A small brushed motor needs its first gear. The motor shaft is 1.0 mm in diameter, turns at up to 18,000 rpm and gives 3.6 mN m when stalled. Measured from the motor's nose, the shaft ends at 2.0 mm and a fixed roof lies at 2.3 mm, inside a bore that narrows to 3.8 mm. The gear drives a 40-tooth wheel at a ratio of 40:9: module 0.3, 20 degree pressure angle, profile shift -0.4, centre distance 7.35 mm, with its face from 0.8 to 1.6 mm above the nose. It runs in grease, reverses constantly and must never slip on the shaft. Yearly need: 100,000.

The ratio fixes 9 teeth. So few teeth would be badly undercut at the root, so I shift the profile out by 0.4. This cancels the wheel's -0.4 and keeps the centre distance at 0.3 x 49 / 2 = 7.35 mm. The tip is cut back to 3.48 mm, which leaves a usable land on the pointed teeth and clears the 3.8 mm bore.

The bore is 0.985 mm, for a press fit on the 1.0 mm shaft. About 0.6 mm of metal remains between bore and tooth root. The part is moulded from 42CrMo4 powder, because teeth this small at 100,000 a year come cheaply from a mould, and the bore is then reamed. I leave it unhardened, so that the ring can stretch over the shaft without cracking.

It is 1.6 mm long against a 0.8 mm wheel, which leaves 0.4 mm at each side for errors in pressing depth and for end float.

The model, in build123d:

```python
"""Motor pinion. z = 0 is the end flush with the shaft's tip, 2.0 mm above the motor's nose; z runs toward the motor, so the chamfered tooth ends face the nose."""

import math
from collections import namedtuple
from build123d import *

Gear = namedtuple("Gear", "module teeth shift tip thinning")
MOTOR_PINION = Gear(0.3, 9, 0.4, 3.48, 0.02)
PRESSURE_ANGLE, BREAK = 20, 0.1
MOTOR_PINION_FACE = 1.6
MOTOR_PINION_BORE = 0.985


def level(z):
    return Plane.XY.offset(z)


def tooth_gaps(gear, z, uncut=0):
    """The gaps between involute teeth, as a sketch at height z, with a tooth centred on +X; so many gaps on -X are left uncut."""
    module, teeth, shift, tip, thinning = gear
    alpha, pitch_r = math.radians(PRESSURE_ANGLE), module * teeth / 2
    base_r, root_r = pitch_r * math.cos(alpha), pitch_r - module * (1.25 - shift)
    foot_r, end_r = root_r + 0.2 * module, tip / 2 + 0.05 * module
    start_r = max(base_r, foot_r)
    width = module * (math.pi / 2 - 2 * shift * math.tan(alpha)) + thinning

    def flank(r, side):
        roll = math.acos(min(base_r / r, 1))
        turn = width / (2 * pitch_r) - (math.tan(alpha) - alpha) + (math.tan(roll) - roll)
        return r * math.cos(turn), side * r * math.sin(turn)

    radii = [start_r + (end_r - start_r) * share for share in (0, 0.15, 0.4, 0.7, 1)]
    with BuildSketch() as gap:
        with BuildLine():
            flanks = [Spline([flank(r, side) for r in radii]) for side in (1, -1)]
            feet = [(line @ 0) * (foot_r / start_r) for line in flanks]
            Polyline(flanks[0] @ 1, (end_r + module / 2, 0), flanks[1] @ 1)
            ThreePointArc(feet[0], (root_r, 0), feet[1])
            if start_r > foot_r:
                for line, foot in zip(flanks, feet):
                    Line(line @ 0, foot)
        make_face()
    pitch, count = 360 / teeth, teeth - uncut
    with BuildSketch(level(z)) as gaps:
        with PolarLocations(0, count, start_angle=pitch / 2 - count // 2 * pitch, angular_range=count * pitch):
            add(gap.sketch)
    return gaps.sketch


def chamfered(points):
    """The (diameter, z) corners of a closed half section; a third number on a corner chamfers it."""
    corners = []
    for k, (d, z, *cut) in enumerate(points):
        if not cut:
            corners.append((d, z))
            continue
        for other in (points[k - 1], points[(k + 1) % len(points)]):
            share = cut[0] / math.hypot((other[0] - d) / 2, other[1] - z)
            corners.append((d + (other[0] - d) * share, z + (other[1] - z) * share))
    return corners


def section(points):
    """Half section of a round piece, to be revolved about Z."""
    with BuildSketch(Plane.XZ) as half:
        with BuildLine():
            Polyline([(d / 2, z) for d, z in chamfered(points)], close=True)
        make_face()
    return half.sketch


def way_through(final, cored, length):
    """The corners of a gear's bore, downward: as reamed, or as cored if that is given. Its chamfered mouths are moulded."""
    d = cored or final
    mouth = BREAK + (final - d) / 2
    return [(d, length, mouth), (d, 0, mouth)]


cored = 0

with BuildPart() as pinion:
    revolve(section([(MOTOR_PINION.tip, 0), (MOTOR_PINION.tip, MOTOR_PINION_FACE, BREAK), *way_through(MOTOR_PINION_BORE, cored, MOTOR_PINION_FACE)]), Axis.Z)
    extrude(tooth_gaps(MOTOR_PINION, 0), amount=MOTOR_PINION_FACE, mode=Mode.SUBTRACT)

result = pinion.part
```
